- Driven pulley on the hollow input of a robot's forearm roll gear.
- Gear hub: 32 mm outside, 19 mm bore, with six M3 threads on a 25.5 mm circle in its end face. That face is the datum.
- A cable tube of 18 mm, which turns only with the forearm, passes through the bore.
- Belt: HTD 3M, 6 mm wide, its middle 4.5 mm beyond the datum. The motor's pulley has 32 teeth and flanges; the ratio must be 1.25.
- The belt has to slide on over this pulley from its free end.
- Motor torque: 0.32 N m rated, 0.96 N m peak. This pulley turns at up to 4,500 rpm.
- Inside a closed housing.
- Quantity: 300 a year.

The ratio gives 32 × 1.25 = 40 teeth and an outside diameter of 37.4 mm. That leaves little metal round a 32 mm hub, and the cable tube rules out a shaft and key. So the pulley is screwed to the hub's face, with a 1.5 mm lip, bored 32.04 mm, to centre it.

Six M3 screws lie in a recess 32 mm across. Their heads end 0.5 mm below the rim, so nothing catches the belt as it slides on. Between tooth root and recess 1.4 mm remains. The load is small: 0.96 × 1.25 = 1.2 N m, about 63 N at the belt.

The bore continues the hub's 19 mm and clears the tube by 0.5 mm a side. There are no flanges, as the motor's pulley guides the belt. The blank is turned from 6061-T6 and its grooves are milled.

The part in build123d (millimetres):

```python
"""J4 pulley."""

import math
from dataclasses import dataclass, replace
from build123d import *

J4_OFFSET = 35
CENTRE = ((0, 0),)


def ahead(y, x=0, z=0):
    """A plane that looks forward; its u, v are x, z."""
    return Location(Plane((x, y, z), (1, 0, 0), (0, -1, 0)))


def above(z, x=0, y=0):
    return Pos(x, y, z)


def polar(r, angle, u=0, v=0):
    return (u + r * math.cos(math.radians(angle)), v + r * math.sin(math.radians(angle)))


def circle_of(d, count, start=0):
    return tuple(polar(d / 2, start + 360 * k / count) for k in range(count))


PITCH = {3: 0.5, 4: 0.7, 5: 0.8, 6: 1, 8: 1.25, 10: 1.5}
CLEARANCE = {3: 3.4, 4: 4.5, 5: 5.5, 6: 6.6, 10: 11}  # ISO 273 medium
POCKET = {3: 6.5, 4: 8, 5: 10, 6: 11}
SLIP = 0.04  # play of a pilot or a loose dowel
NOTCH_RUN = 12  # of a screw's notch, from the screw to beyond the cover's edge


@dataclass(frozen=True, eq=False)
class Bolts:
    """Screws that go into the face "at"; their heads bear "grip" above it. "wall": the thread runs through this much."""
    name: str
    size: int
    length: float
    at: Location
    spots: tuple
    grip: float
    wall: float = 0
    standard: str = "ISO4762"
    wide: float = 0  # of the heads' pockets, if they are wider than usual
    outward: tuple = ()  # the angles at which the pockets run out as notches

    @property
    def pocket(self):
        return self.wide or POCKET[self.size]

    @property
    def thread_depth(self):
        return math.ceil(2 * (max(self.length - self.grip, self.wall) + 2.1 * PITCH[self.size])) / 2

    @property
    def drill_depth(self):
        return self.thread_depth + math.ceil(3.4 * PITCH[self.size]) / 2

    @property
    def heads(self):
        return [self.at * Pos(u, v, self.grip) for u, v in self.spots]

    def seen_from(self, place):
        """The joint in the coordinates of a piece that stands at this place."""
        return replace(self, at=place.inverse() * self.at)


def boss(at, d, z0, z1, spots=CENTRE, mode=Mode.ADD):
    with BuildSketch(Plane(at).offset(z0)) as rounds:
        with Locations(*spots):
            Circle(d / 2)
    extrude(rounds.sketch, z1 - z0, mode=mode)


def bore(at, d, z0, z1, spots=CENTRE):
    boss(at, d, z0, z1, spots, Mode.SUBTRACT)


def spin(corners, at=Location(), mode=Mode.ADD):
    """Revolves (diameter, height) corners about a plane's normal."""
    with BuildSketch(Plane(at * Rot(90, 0, 0))) as section:
        add(Face(Wire.make_polygon([(d / 2, z) for d, z in corners])))
    revolve(section.sketch, Axis(at), mode=mode)


def slots(at, spots, angle, travel, d, z0, z1):
    with BuildSketch(Plane(at).offset(z0)) as holes:
        with Locations(*spots):
            SlotCenterToCenter(travel, d, angle)
    extrude(holes.sketch, z1 - z0, mode=Mode.SUBTRACT)


def cleared(b, pockets_to=0):
    """Clearance holes, with pockets for the heads if the metal stands higher than their seat."""
    bore(b.at, CLEARANCE[b.size], -0.1, b.grip + 0.1, b.spots)
    for spot, angle in zip(b.spots, b.outward):
        slots(b.at, (polar(NOTCH_RUN / 2, angle, *spot),), angle, NOTCH_RUN, b.pocket, b.grip, pockets_to)
    if pockets_to and not b.outward:
        bore(b.at, b.pocket, b.grip, pockets_to, b.spots)


@dataclass(frozen=True)
class Reducer:
    """Strain wave gear. Heights count from its seat toward the output."""
    size: int
    ratio: int
    rated: float
    peak: float
    housing: tuple  # steps of (diameter, from, to), the rearmost first
    output: float
    face: float
    hub: float  # height at which the output's hub ends and its cup begins
    cup: float
    cup_end: float
    shaft: float
    shaft_end: float
    bore: float
    grams: tuple  # housing, output, wave generator


UNIT_4 = Reducer(17, 80, 22, 43, ((60, -28, 0), (79, 0, 7), (62, 7, 17)), 54, 20, 9, 43, -20, 32, -35.5, 19, (600, 190, 210))


@dataclass(frozen=True)
class Belt:
    """HTD belt. The motor's pulley has as many teeth as the reducer's, or the fewer given."""
    pitch: int
    teeth: int
    width: float
    centres: float
    fewer: int = 0

    @property
    def at_motor(self):
        return replace(self, teeth=self.fewer or self.teeth)

    @property
    def outside(self):
        return round(self.teeth * self.pitch / math.pi - {3: 0.76, 5: 1.14}[self.pitch], 2)

    @property
    def groove(self):
        return {3: 2, 5: 3.5}[self.pitch]

    @property
    def grooves(self):
        return circle_of(self.outside - 2 * {3: 1.28, 5: 2.16}[self.pitch] + self.groove, self.teeth)

    @property
    def length(self):
        return round(2 * self.centres + (self.teeth + self.at_motor.teeth) * self.pitch / 2)


BELT_4 = Belt(3, 40, 6, 45, 32)
J4_SEAT = -90.5
J4_HUB = J4_SEAT - UNIT_4.shaft_end
J4_MOTOR_X = 14
J4_MOTOR = (J4_MOTOR_X, math.sqrt(BELT_4.centres ** 2 - J4_MOTOR_X ** 2) - J4_OFFSET)
BELT_4_AT = ahead(-50.5, *J4_MOTOR) * Rot(0, 0, -90 - math.degrees(math.asin(J4_MOTOR_X / BELT_4.centres)))
J4_PULLEY_SCREWS = Bolts("J4 pulley screw, thread lock", 3, 10, BELT_4_AT * Pos(BELT_4.centres, 0, -50.5 - J4_HUB) * Rot(0, 180, 0), circle_of(25.5, 6), 5.5)


def hollow_pulley_outline(belt, unit, screws, top):
    """It fits over the unit's input hub; the screws' heads lie in its recess."""
    pilot = unit.shaft + SLIP
    return ((unit.bore, 0), (pilot, 0), (pilot, -1.5), (belt.outside, -1.5), (belt.outside, top), (unit.shaft, top), (unit.shaft, screws.grip), (unit.bore, screws.grip))


PULLEY_4 = hollow_pulley_outline(BELT_4, UNIT_4, J4_PULLEY_SCREWS, 9)
outline = PULLEY_4
belt = BELT_4
screws = J4_PULLEY_SCREWS

with BuildPart() as pulley:
    spin(outline)
    bore(above(0), belt.groove, -2, 20, belt.grooves)
    cleared(screws.seen_from(screws.at))

result = pulley.part
```
